Dust must stay off the clamp screw of a bag handler. The screw is 50 mm in diameter over its thread, lies level and turns. Two nuts on it carry the jaws toward and away from each other. Between the nuts, two tubes slide one inside the other, each fixed to a round plate on its own nut. This is the inner tube.

The outer tube has a 62 mm bore and is 590 mm long. The plates' facing sides are 1108 mm apart with the jaws fully open, and 668 mm with the jaws shut and their springs fully pressed. The nuts float slightly to find the screw's line, so nothing may fit closely. The plate has a 54 mm hole. The tube carries no load but its own weight, and moves with every bag. Twenty a year.

Length is settled by the two ends of the stroke. Fully open, both tubes together must span 1108 mm and still overlap; fully shut, each must fit into 668 mm. At 590 mm, equal to its partner, the overlap is 2 × 590 − 1108 = 72 mm, and 78 mm stay free at the other end.

The diameter sits between screw and partner. At 58 mm outside with a 2 mm wall, the bore is 54 mm. That leaves 2 mm all round over the thread and 2 mm all round inside the outer tube. The floating nuts can then shift without the tubes binding, and the gap is long and narrow for dust to cross.

It is drawn S235 tube, sawn to length, with no further work on it. It is welded to its plate, whose hole matches the bore, and painted with it.

The part in CadQuery (millimetres):

```python
"""Inner screw cover."""

import cadquery as cq

SCREW_COVERS, SCREW_COVER_WALL, SCREW_COVER_L = (58, 66), 2, 590  # two tubes telescope over the screw, between the nuts

d = SCREW_COVERS[0]

result = (
    cq.Workplane("XY")
    .circle(d / 2)
    .circle(d / 2 - SCREW_COVER_WALL)
    .extrude(SCREW_COVER_L)
)
```
